To switch off our combat robot, someone pulls a plug out of its lid, perhaps in gloves and in a hurry. Give that plug a handle.

- The plug ends in a plastic sheath, 15.6 × 8.1 outside, with two corners cut off so that it fits one way only. Its wall is 1 mm.
- Inside the sheath, the top 3 mm are free; below that runs fuse wire, which gets warm.
- The sheath's end stands 2.5 mm above the lid, in a window 0.5 mm larger all round. The plug must still pass through it.
- Allow 40 N for the pull.

During a bout it stays in place and may be struck. The area above is free to at least 20 mm. The handle also closes the sheath against dust and metal chips. Two a year.

Forty newtons must pass from two fingertips into a thin sheath. I use a tab for the fingers and a foot bonded inside the sheath, in one piece of sintered PA12, which is tough and bears the wire's warmth.

The foot is 13.3 × 5.8 and 2.7 deep. It leaves 0.15 all round for glue and 0.3 above the wire's space. About 100 mm² of glued side then sees only 0.4 MPa.

Above it, a plate 1.6 thick has the sheath's own outline, cut corners included. It closes the sheath and still passes the window.

The tab is 12.6 long and 3 thick, and ends in a round bead 5.5 across, so fingers hook under it and don't rely on friction alone. The pull puts about 1 MPa into the tab. Its top is 14 above the sheath, about 16 above the lid: enough to grasp, without offering more to an opponent than it must.

CAD program (CadQuery, mm):

```python
"""Link grip. Potted into the link's sheath, over the fuse wire. It gives finger and thumb a beaded tab.."""

import cadquery as cq

BOND = 0.3
LINING = 1.6  # thickness of the plate that closes the sheath
XT60 = (15.6, 8.1, 16, 8, 7.5, 7.2)
GRIP_FOOT = 3
GRIP_H = 14
GRIP_T = 3
GRIP_BEAD = 5.5


def connector_outline(kind, grow=0):
    """Two corners are cut off, so that it mates one way only."""
    w, h, key = kind[0] / 2 + grow, kind[1] / 2 + grow, 0.3 * kind[1] + 0.6 * grow
    return [(-w, -h), (w - key, -h), (w, key - h), (w, h - key), (w - key, h), (-w, h)]


bead = GRIP_H - GRIP_BEAD / 2
grip_w = XT60[0] - 3

foot = (
    cq.Workplane("XY")
    .polyline(connector_outline(XT60, -1 - BOND / 2))
    .close()
    .extrude(-GRIP_FOOT + BOND)
)
plate = cq.Workplane("XY").polyline(connector_outline(XT60)).close().extrude(LINING)
tab = (
    cq.Workplane("YZ")
    .center(0, (LINING + bead) / 2)
    .rect(GRIP_T, bead - LINING)
    .extrude(grip_w / 2, both=True)
)
tab_bead = (
    cq.Workplane("YZ")
    .center(0, bead)
    .circle(GRIP_BEAD / 2)
    .extrude(grip_w / 2, both=True)
)

result = plate.union(foot).union(tab.union(tab_bead))
```
